Eight of these stand on the shaft of an airlock valve's rotor and push material round; 1200 a year. Each backs a flexible lip.

Datum: the shaft's axis and the middle of the rotor's width.
- Shaft: 55 mm diameter, weldable steel.
- The lip is 10 mm thick and centred on a radial plane. The part lies against its trailing face, 5 mm off that plane.
- Ten M6 bolts clamp the lip: at radii 191 and 141, 37 and 89 mm each side of the middle; at radius 91, 89 mm each side.
- Webs in the middle plane join neighbours between radii 45 and 160.
- Drum bore radius is 247 mm; the end walls are 140 mm from the middle. Lumps of 30 mm must get past the steel.

A jam can put the full stall torque, 790 N m, on one tip.

The lump sets the outline. A tip radius of 208 mm and a width of 210 mm leave 39 mm to the drum and 35 mm to the walls, so at the housing only the lip meets a 30 mm lump.

The jam sets the thickness. It puts 790 / 0.208 = 3.8 kN on the tip, 48 mm beyond the web. On a 6 mm plate that is 182 N m over 210 × 6²/6 = 1260 mm³, or 145 MPa if spread across the width. S235 carries that, but not a lump caught at one corner, 105 mm to the side of the web. That is 399 N m over 181 × 6²/6 = 1086 mm³, or 367 MPa, and S235 yields at 235: a 6 mm plate would stay bent. So the plate is 8 mm, which brings the corner down to 207 MPa. The webs' designer is asked to end them 2 mm shorter at its trailing face.

It is a flat laser-cut part with ten 6.6 mm holes. The root is straight, at radius 27. The face next to the lip touches the shaft there, while the other stands 2.8 mm off and leaves a groove for the weld. The outer corners have a 12 mm radius, so the lip doesn't fold over a sharp point.

CAD program (OpenSCAD, mm):

```openscad
// Blade: x runs along the shaft from the middle, y outward from its axis; z = 0 is the face next to the lip, 5 mm off the axis, and z points to the trailing side.

$fn = 96;

PLATE = 8; // 6 mm would stay bent after a jam at one corner
CLEAR_6 = 6.6; // clearance hole
SHAFT_D = 55;
BLADE_T = PLATE;
BLADE_W = 105;
BLADE_TIP = 208;
BLADE_CORNER = 12;
WIPER_T = 10;
BLADE_ROOT = sqrt(pow(SHAFT_D, 2) - pow(WIPER_T, 2)) / 2;
BOLT_ROWS = [[191, [89, 37]], [141, [89, 37]], [91, [89]]]; // radius, places each side of the middle
WIPER_BOLTS = [for (row = BOLT_ROWS, x = row[1], side = [-1, 1]) [side * x, row[0]]];
half_width = BLADE_W;
root = BLADE_ROOT;
tip = BLADE_TIP;
t = BLADE_T;
hole = CLEAR_6;
corner = BLADE_CORNER;

module outline() {
    hull() {
        translate([-half_width, root])
            square([2 * half_width, tip - root - corner]);
        for (side = [-1, 1])
            translate([side * (half_width - corner), tip - corner])
                circle(r = corner);
    }
}

module leaf() {
    linear_extrude(height = t)
        difference() {
            outline();
            for (p = WIPER_BOLTS)
                translate(p)
                    circle(d = hole);
        }
}

leaf();
```
